A floating pool robot fends itself off walls with free rollers, and this piece holds one inside the right side cover, at the front upright and at the rear turned over, so 60,000 are needed a year. From the roller's centre, with x outward, y along the hull and z along the roller's axis: the roller is 38 mm across and 10.4 thick at its hub, on a 4 mm pin 16 long; the cover's slot is 40.6 long and 16.6 high; and the cover offers two bosses for 2.9 mm screws, faces at x −9.5, at y 3, z 14 and 24. Hull ribs stand at x −12.3 and a cover rib at y 23.4 to back it up when 8 kg meets a wall at 0.17 m/s, about 0.12 J, in chlorinated or salt water.

Knocks arrive from the side and head-on, and the pin must stay true in water. PBT with 30% glass is stiff and takes up little water. It is injection moulded.

Two arms, a little over 2 mm thick, are joined by a web behind the roller, which clears the tread by about 1.6 mm. They leave some 11.3 mm for the 10.4 mm hub. The arms end in a 4.4 mm radius round the bore, so the roller stands well proud of them.

The bore is 4.15 mm, a slip fit. The fork is 16 mm high in a 16.6 mm slot, so the slot's edges keep the pin in without a clip.

A 2.5 mm plate with two 3.2 mm holes lies on the bosses. The fork's back ends at x −12, 0.3 mm from the hull's ribs, and its web stops just short of the cover's rib. A hard knock goes into those ribs after a slight give.

The model, in FreeCAD:

```python
"""Roller fork right."""

import math
import FreeCAD as App
import Part
from FreeCAD import Vector

DRAFT = 0.6
SMALL_CLEAR = 3.2
ROLLER_D = 38
FORK_BORE = 4.15
FORK_GAP = 11
FORK_HEIGHT = 16
FORK_BACK = -12
FORK_PLATE = 2.5
FORK_HOLES = [(3, 14), (3, 24)]


def tan(degrees):
    return math.tan(math.radians(degrees))


def outline(points):
    """A closed wire through the corners."""
    return Part.makePolygon([*points, points[0]])


def make_roller_fork_right():
    """Screwed to the inside of the side cover, and backed by ribs against knocks."""
    h, g, nose_r, back = FORK_HEIGHT / 2, FORK_GAP / 2, 4.4, ROLLER_D / 2 + 1.5

    def channel(x, grow=0.0):
        """The channel's outline at x, its walls grown all round."""
        end, inner, outer = -8 - grow, back + 0.2 - grow, back + 2.4 + grow
        low, high = g + 0.2 - grow, h - 0.15 + grow
        points = [(end, low), (inner, low), (inner, -low), (end, -low), (end, -high), (outer, -high), (outer, high), (end, high)]
        return outline([Vector(x, y, z) for y, z in points])

    tip = nose_r + 1
    fork = Part.makeLoft([channel(tip), channel(FORK_BACK, (tip - FORK_BACK) * tan(DRAFT))], True, True)

    arm = [(FORK_BACK, -nose_r - 0.3), (nose_r + 1.2, -nose_r), (-0.5, back), (-0.5, back + 4), (FORK_BACK, back + 4)]
    arm = Part.Face(outline([Vector(x, y, -h - 1) for x, y in arm])).extrude(Vector(0, 0, 2 * h + 2))
    nose = [e for e in arm.Edges if e.CenterOfMass.x > nose_r + 1]
    fork = fork.common(arm.makeFillet(nose_r, nose)).removeSplitter()

    plate = [(-2.5, h - 1), (back, h - 1), (8, 29), (-2.5, 29)]
    plate = Part.Face(outline([Vector(FORK_BACK, y, z) for y, z in plate])).extrude(Vector(FORK_PLATE, 0, 0))
    top = [e for e in plate.Edges if e.CenterOfMass.z > 28 and e.Length < FORK_PLATE + 1]
    fork = fork.fuse(plate.makeFillet(4, top)).removeSplitter()

    holes = [Part.makeCylinder(SMALL_CLEAR / 2, -FORK_BACK, Vector(FORK_BACK, y, z), Vector(1, 0, 0)) for y, z in FORK_HOLES]
    bore = Part.makeCylinder(FORK_BORE / 2, FORK_HEIGHT + 1, Vector(0, 0, -(FORK_HEIGHT + 1) / 2))
    return fork.cut([*holes, bore]).removeSplitter()


result = make_roller_fork_right()
Part.show(result)
```
